Two small servo motors hang in windows in the sides of a robot's forearm, each driving a belt. Design the plate that holds one motor and lets a fitter tension its belt. The same plate must suit both; 3,000 a year.

Datum: the motor shaft, on the forearm's machined side.
- Motor: 28 mm square, 270 g, centring boss 20 across and 2 high, four M2.5 threads on a 32 mm circle at 45°.
- Forearm: two M3 threads at (±20, 0), either side of a window 33 mm wide.
- The belt leaves at 11.5° to the line of the threads. It needs 2 mm of adjustment, and pulls about 25 N at peak.
- The belt's lower edge runs 5 mm above the forearm's side, so plate and screw heads must stay below that.

With 5 mm under the belt, thickness decides the plate. I take 2 mm steel: an M3 button head then ends at 3.65 mm, and the motor's boss fills the plate without standing through it.

It is flat, so it is laser-cut from S235, tumbled and zinc plated, with no machining. The outline is a taut line round the 28.4 mm motor square and two ears of 4.5 mm radius, 49 mm long overall.

The centre hole is 20.2 mm for the boss, and the four motor holes are 2.9 mm. The two fixing holes are slots, 3.4 mm wide with 2 mm of travel. They lie at 11.5°, along the belt, so the motor moves straight away from the driven pulley and doesn't slide sideways. The slots and ears are the same on either side of the forearm, because each side has its own belt at the same angle.

The part in FreeCAD (millimetres):

```python
"""Wrist motor plate."""

import math
import FreeCAD as App
import Part
from FreeCAD import Vector

CLEARANCE = {2: 2.4, 2.5: 2.9, 3: 3.4, 4: 4.5, 5: 5.5, 8: 9}


def polar(r, angle, about=(0, 0)):
    return about[0] + r * math.cos(math.radians(angle)), about[1] + r * math.sin(math.radians(angle))


def bolt_circle(d, count, start=0):
    return tuple(polar(d / 2, start + 360 * k / count) for k in range(count))


def outline(circles):
    """The face within a taut line round circles (x, y, r), taken counter-clockwise."""
    steps = list(zip(circles, circles[1:] + circles[:1]))
    normals = []
    for (ax, ay, ra), (bx, by, rb) in steps:
        length = math.hypot(bx - ax, by - ay)
        normals.append(math.degrees(math.atan2(by - ay, bx - ax) - math.acos((ra - rb) / length)))
    edges = []
    for ((ax, ay, ra), (bx, by, rb)), n, following in zip(steps, normals, normals[1:] + normals[:1]):
        middle = n + (following - n) % 360 / 2
        start = Vector(*polar(ra, n, (ax, ay)), 0)
        p, q, r = [Vector(*polar(rb, angle, (bx, by)), 0) for angle in (n, middle, following)]
        edges += [Part.LineSegment(start, p).toShape(), Part.Arc(p, q, r).toShape()]
    return Part.Face(Part.Wire(edges))


def hole(d, z0, z1, spots=((0, 0),)):
    return [Part.makeCylinder(d / 2, z1 - z0, Vector(x, y, z0)) for x, y in spots]


# Motor
square = 28
pilot = 20
pcd = 32
motor_screw = 2.5

# Plate, in the motor's frame; its slots lie along the belt
SLOT_TRAVEL = 2
toward = 11.5
slots = ((-20, 0), (20, 0))
thick = 2
screw = 3

corner_r = 3
c = (square + 0.4) / 2 - corner_r
left, right = [(x, y, screw + 1.5) for x, y in slots]
rim = (right, (c, c, corner_r), (-c, c, corner_r), left, (-c, -c, corner_r), (c, -c, corner_r))
piece = outline(rim).extrude(Vector(0, 0, thick))

cuts = hole(pilot + 0.2, 0, thick)
cuts += hole(CLEARANCE[motor_screw], 0, thick, bolt_circle(pcd, 4, 45))
for spot in slots:
    ends = tuple((*polar(SLOT_TRAVEL / 2, angle, spot), CLEARANCE[screw] / 2) for angle in (toward, toward + 180))
    cuts.append(outline(ends).extrude(Vector(0, 0, thick)))

result = piece.cut(cuts)
Part.show(result)
```
